Three identical handles go on each unit: one on either side wall for lifting it, and one to open its cable cover. At 2,000 units that makes 6,000 a year.

Each is held from behind through two 6.6 mm holes, 94 mm apart, in sheet that is 3 to 3.5 mm thick with its backing. Take the outer face of that sheet as datum. On the side walls a handle may stand out 66 mm at most.

The worst load is on a side handle. The unit weighs 26 kg, or 255 N; allow for 300 N from one hand, parallel to the wall and square to the line of the holes. Fingers need 24 mm of depth behind the bar over a length of 60 mm. The units work indoors, at up to 40 °C.

At 6,000 a year a handle can pay for a mould, and moulding gives a rounded grip without further work. I choose PA6-GF30, whose glass fibre gives stiffness in thin walls.

The bow is 115 mm long, 17 mm wide and 35 mm high. Its opening is 26 mm high, 81 mm long at the foot and 60 mm at the top, enough for the fingers. That leaves a bar 9 mm high. Its outward edges are rounded to 1.5 mm. The bar is open toward the fingers, which bear on the edges of its 2.5 mm walls. Square edges would dig into them under 300 N, so all round the opening each wall has a radius of 1 mm on both faces. That leaves 0.5 mm flat between the two.

The pull acts about 30 mm off the wall and tips the handle over the edge of its feet. Each screw then sees 150 x 30 / 8.5 = 530 N. I don't want that on threads cut in plastic, so brass M6 inserts 10 mm long are moulded into the feet.

The bow is hollow from below, with side walls of 2.5 mm, so that most of it has no thick sections to sink. Ribbed bosses hold the inserts and are cored above them. They merge with the side walls into some 6 mm of plastic, so slight sink marks may show on the sides there. All of it draws in one direction, and the mould needs no slides.

The model, in CadQuery:

```python
"""Bow handle."""

from math import radians, tan
import cadquery as cq

WALL = 2.5
DRAFT, DEEP_DRAFT, SHUT_OFF = 0.5, 1, 3
INSIDE_R = 1
INSERT_D, INSERT_L = 7, 10  # brass inserts M6, moulded in
HANDLE_L = 115
HANDLE_W = 17
HANDLE_H = 35
HANDLE_TOP_L, HANDLE_KNEE = 72, 17
ARCH_L, ARCH_TOP_L, ARCH_H, ARCH_KNEE = 81, 60, 26, 14
GRIP_R = 1  # of the walls' edges round the opening, where the fingers bear
HANDLE_PITCH = 94
HANDLE_FEET = [(x, 0) for x in (-HANDLE_PITCH / 2, HANDLE_PITCH / 2)]
HANDLE_BOSS, HANDLE_BOSS_CORE, HANDLE_RIB = 13.6, 4.5, (18, 2.6)


def both_sides(points):
    """A half outline and its mirror image."""
    return [*points, *[(-u, v) for u, v in reversed(points)]]


def prism(points, width):
    """An outline extruded along Y, half the width to each side."""
    return cq.Workplane("XZ").polyline(both_sides(points)).close().extrude(width / 2, both=True)


def lean(height, draft=DRAFT):
    return height * tan(radians(draft))


def handle_arch():
    foot = ARCH_L / 2
    return (
        prism([(foot, 0), (foot - lean(ARCH_KNEE, SHUT_OFF), ARCH_KNEE), (ARCH_TOP_L / 2, ARCH_H)], HANDLE_W + 2)
        .edges("|Y and (not <Z)")
        .fillet(4)
    )


def handle_hollow():
    """Cored from below, round a ribbed boss for each insert"""
    end = HANDLE_L / 2 - WALL
    cores = (
        cq.Workplane("XY")
        .workplane(offset=INSERT_L)
        .pushPoints(HANDLE_FEET)
        .circle(HANDLE_BOSS_CORE / 2)
        .extrude(HANDLE_H - INSERT_L, taper=DRAFT)
    )
    inserts = cq.Workplane("XY").pushPoints(HANDLE_FEET).circle(INSERT_D / 2).extrude(INSERT_L)
    sockets = (
        cq.Workplane(cq.Plane(origin=(0, 0, HANDLE_H), xDir=(1, 0, 0), normal=(0, 0, -1)))
        .pushPoints(HANDLE_FEET)
        .circle(HANDLE_BOSS / 2)
        .extrude(HANDLE_H, taper=DRAFT)
        .pushPoints(HANDLE_FEET)
        .rect(*HANDLE_RIB)
        .extrude(HANDLE_H, taper=DRAFT)
        .cut(cores)
        .cut(inserts)
    )
    sides = cq.Workplane("XY").rect(2 * HANDLE_L, HANDLE_W - 2 * WALL).extrude(HANDLE_H, taper=DEEP_DRAFT)
    return (
        prism([(end, 0), (end - 1, HANDLE_KNEE - 1), (HANDLE_TOP_L / 2 - 1, HANDLE_H - 3)], HANDLE_W)
        .intersect(sides)
        .edges("not <Z")
        .fillet(INSIDE_R)
        .cut(sockets)
    )


end = HANDLE_L / 2
sides = cq.Workplane("XY").rect(2 * HANDLE_L, HANDLE_W).extrude(HANDLE_H + 1, taper=DEEP_DRAFT)
handle = (
    prism([(end, 0), (end - 1, HANDLE_KNEE), (HANDLE_TOP_L / 2, HANDLE_H)], HANDLE_W + 2)
    .edges("|Y and (not <Z)")
    .fillet(5)
    .intersect(sides)
    .edges("not (<Z or |Y)")
    .fillet(1.5)
    .cut(handle_arch())
    .cut(handle_hollow())
)

# Both edges of each wall round the opening, without those of the ribs between the walls
rim = [
    e
    for e in handle.edges("not |Y").vals()
    if abs(e.Center().x) < ARCH_L / 2 and abs(e.Center().y) > HANDLE_RIB[1] and e.Center().z < ARCH_H + 0.1
]
handle = handle.newObject(rim).fillet(GRIP_R)

result = handle
```
